Hand lever with a cam, which clamps a drone's folding arm; 1,600 a year. Datum: the pivot's axis at mid-height. Minus u runs along the arm toward the frame, plus v toward the arm.

- Pivot: a 10 mm pin in two bushes, 12 mm outside and 10 long, 30 mm over their ends.
- The cam bears on two low-friction pads at u = -13.9, one on each side of a 7.6 mm slot. A lip 1.5 mm high must be cleared on opening. The lug that carries the pads ends at v = -8, and the shut lever rests on that end. Between lug and frame, the arm's face lies at v = 13.
- A 6 mm hexagon tie runs from the pivot along minus u, with 9 mm springs behind the pin.
- A bought plunger, M8 x 1 with a 4 mm pin, must catch behind the tie when shut.
- A sensor looks up from 13 mm below mid-height, u -51 to -33, v -4 to 8.

Springs press with 1.3 kN at dead centre. It must stay shut by itself and open with under 60 N, by gloved fingers, wet.

The lever needs an accurate cam, ears and a slot in one piece, so it is milled from 6061 and hard anodised, because the cam rubs.

The cam has 11 mm radius and 3 mm of throw, and rests 15° past its dead centre, so the springs hold it shut. Opened by 120°, it draws back 3.7 mm and clears the lip.

With friction of 0.12, opening takes 1,150 N × (0.12 × (14 + 5) + 0.8) mm = 3.5 N m, where 0.8 mm is the cam's offset past dead centre. A gloved finger presses square to the flared grip about 8 mm inside its tip, where the lever about the pivot is 56 mm, so that is 63 N, 3 N over the limit. The bushes are therefore bronze lined with PTFE, bought for a friction of 0.10 at most, wet and from rest. Pads faced with PTFE, to the same limit, are asked of the arm's designer. Opening then takes 1,150 N × (0.10 × (14 + 5) + 0.8) mm = 3.1 N m, which is 55 N at the finger. The tip flares away from the arm to make room for gloved fingers, and the grip is 42 mm high there.

A 9.4 mm slot lets the tie and springs through. Two ears reach past the tie. Both are tapped for the plunger, which goes into the upper one; its pin passes 0.3 to 0.7 mm behind the tie, depending on how the hexagon lies. The lower ear ends 12 mm below mid-height, 1 mm above the sensor. Both ears are alike, so the handle can be fitted either way up.

CAD program (CadQuery, mm):

```python
"""Latch handle."""

import math
import cadquery as cq

BUSH_D = 12
LATCH_V = -43
LUG_V = -51
CAM_R = 11
CAM_THROW = 3
CAM_PAST = 15
CAM_H = 30
GRIP_H = 42
GRIP_END = (-60, -29)
HANDLE_SLOT = 9.4
LOCK_AT = (-39.5, 5.7)
LOCK_EAR_R = 6
LOCK_EAR_Z = 12


def sin(degrees):
    return math.sin(math.radians(degrees))


def cos(degrees):
    return math.cos(math.radians(degrees))


def outline(points):
    """A sketch through points (x, y), counterclockwise; a third value rounds that corner."""
    sketch = cq.Sketch().polygon([p[:2] for p in [*points, points[0]]])
    for x, y, r in (p for p in points if len(p) > 2):
        sketch = sketch.reset().vertices(cq.selectors.NearestToPointSelector((x, y, 0))).fillet(r)
    return sketch.reset()


HANDLE_INNER, HANDLE_NECK, HANDLE_SLOT_END, HANDLE_KNEE = LUG_V - LATCH_V - 0.05, -14, -17, -37

inner, slot, (x, y), r, (tip_u, tip_v) = HANDLE_INNER, HANDLE_SLOT / 2, LOCK_AT, LOCK_EAR_R, GRIP_END
flare = lambda u: inner + (tip_v - inner) * (u - HANDLE_KNEE) / (tip_u - HANDLE_KNEE)

grip_plane = cq.Workplane("XY", origin=(0, 0, -GRIP_H / 2))
ear_plane = cq.Workplane("XY", origin=(0, 0, -LOCK_EAR_Z))

# the grip's end flares out, which leaves 20 behind it for the fingers
grip = outline([(HANDLE_NECK, -5.6), (HANDLE_NECK, inner), (HANDLE_KNEE, inner, 16), (tip_u, tip_v, 1.5),
                (tip_u + 2.3, tip_v - 2.6, 1.5), (-38, -13.5, 20), (4, -13.5, 6), (7.5, -3)])
handle = (
    grip_plane.center(-CAM_THROW * cos(CAM_PAST), CAM_THROW * sin(CAM_PAST)).circle(CAM_R).extrude(GRIP_H)
    .union(grip_plane.placeSketch(grip).extrude(GRIP_H))
    .cut(grip_plane.center(HANDLE_NECK, -6.2).circle(3.2).extrude(GRIP_H))  # clears the lip of the lug
)
side = [(12, CAM_H / 2), (-10, CAM_H / 2, 20), (-30, GRIP_H / 2, 30), (tip_u, GRIP_H / 2, 6)]
side += [(u, -z, *rest) for u, z, *rest in side[::-1]]
handle = handle.intersect(cq.Workplane("XZ", origin=(0, 20, 0)).placeSketch(outline(side)).extrude(60))

# two ears reach past the tie; the plunger goes into the upper one, and the sensor sees the lower one
ear = outline([(x + r + 5, inner), (x + r, inner, 3.2), (x + r, y), (x - r, y), (x - r, flare(x - r), 3.2),
               (-50, flare(-50)), (-49, flare(-49) - 2), (x + r + 5, -9)])
ears = (
    ear_plane.placeSketch(ear).extrude(2 * LOCK_EAR_Z)
    .union(ear_plane.center(x, y).circle(r).extrude(2 * LOCK_EAR_Z))
)
gap = cq.Workplane("XY").box(80, 20 - inner, HANDLE_SLOT, centered=(False, False, True)).translate((-60, inner, 0))
lug_slot = outline([(HANDLE_SLOT_END, -slot, 3.2), (20, -slot), (20, slot), (HANDLE_SLOT_END, slot, 3.2)])
handle = (
    handle.union(ears)
    .cut(gap)
    .cut(cq.Workplane("XZ").placeSketch(lug_slot).extrude(20))
    .cut(grip_plane.circle(BUSH_D / 2).extrude(GRIP_H))  # for two PTFE-lined bushes, friction 0.10 at most when wet
    .cut(grip_plane.center(x, y).circle(4).extrude(GRIP_H))
)

result = handle
```
